Two servos sit back to back in a robot's shoulder and turn the arm about one common axis. Design the piece that joins them, on the upper and on the lower side, to the base that carries them. Eight a year.

Datum: x outward from the beam's end, y along the servos' common axis, which crosses at x 65, mm. The base is 8 thick, from x 2 to 10, with M2.5 threads at (6, ±28). The servo cases fill x 28.5 to 75.5 and y ±3 to ±40, and are 30 thick between the two pieces. Each offers M2.5 threads at x 35 and 59, y ±10 and ±33.

The arm's fork turns past the ends at y ±44, and the legs of its guard, inside it, at y ±41. The servos put up to 15 N m about their axis into the pair, and their cases get warm. Dry rooms; every gram here is worn on the shoulder.

Both sides have the same hole pattern, so one flat shape serves above and below. It is laser-cut from 3 mm 5052, 74 × 80 mm, and ends flush with the servo cases at y ±40. That keeps 4 mm to the fork, but only 1 mm to the legs of its guard, so nothing may stand out past these ends.

The two plates lie 33 mm apart between their middles, so 15 N m becomes a push and pull of 15 / 0.033 = 455 N. Two M2.5 screws at the base share it, about 230 N each. Even at x 59, where windows and holes leave only 34 mm of width, the full force would be 455 / (34 × 3) = 4.5 MPa. Strength leaves room for openings.

Two windows of 31 × 13 mm over the servos and one of 16 × 9 between them take off nearly 8 g and let the cases shed heat. They lie between the rows of servo screws. All ten holes are 2.7 mm.

The model, in FreeCAD:

```python
"""Block plate."""

import FreeCAD as App
import Part
from FreeCAD import Vector

SIDES = (-1, 1)
CLEAR = {2: 2.2, 2.5: 2.7, 3: 3.4, 4: 4.5, 5: 5.5}
PLATE = 3


def both(spots):
    """Spots and their mirror images across the second coordinate's zero."""
    return [(a, side * b) for a, b in spots for side in SIDES]


SHOULDER_OUT = 65
ROLL_SERVO_HIGH = 37
ROLL_SERVO_SIDE_HOLES = [(x, z) for x in (6, 30) for z in (-7, -30)]
SWING_GAP = 2
BASE_T = 8
BASE_SCREW_Y = 28
BLOCK_HALF, BLOCK_END, BLOCK_WINDOW = 40, 76, (31, 13)
BLOCK_SERVO_HOLES = both([(SHOULDER_OUT - x, BLOCK_HALF + z) for x, z in ROLL_SERVO_SIDE_HOLES])
BLOCK_BASE_HOLES = both([(SWING_GAP + BASE_T / 2, BASE_SCREW_Y)])


def holes(spots, d):
    return [Part.makeCylinder(d / 2, PLATE, Vector(x, y, 0)) for x, y in spots]


def rounded_rectangle(x, y, long, wide, radius):
    """A plate centred on x, y, with rounded corners."""
    box = Part.makeBox(long, wide, PLATE, Vector(x - long / 2, y - wide / 2, 0))
    corners = [e for e in box.Edges if e.BoundBox.ZLength > PLATE / 2]
    return box.makeFillet(radius, corners)


plate = rounded_rectangle((SWING_GAP + BLOCK_END) / 2, 0, BLOCK_END - SWING_GAP, 2 * BLOCK_HALF, 2)
cuts = [rounded_rectangle(x, y, *BLOCK_WINDOW, 1.5)
        for x, y in both([(SHOULDER_OUT - 18, BLOCK_HALF - ROLL_SERVO_HIGH / 2)])]
cuts.append(rounded_rectangle(SHOULDER_OUT - 10, 0, 16, 9, 1.5))
cuts += holes(BLOCK_SERVO_HOLES + BLOCK_BASE_HOLES, CLEAR[2.5])

result = plate.cut(cuts)
Part.show(result)
```
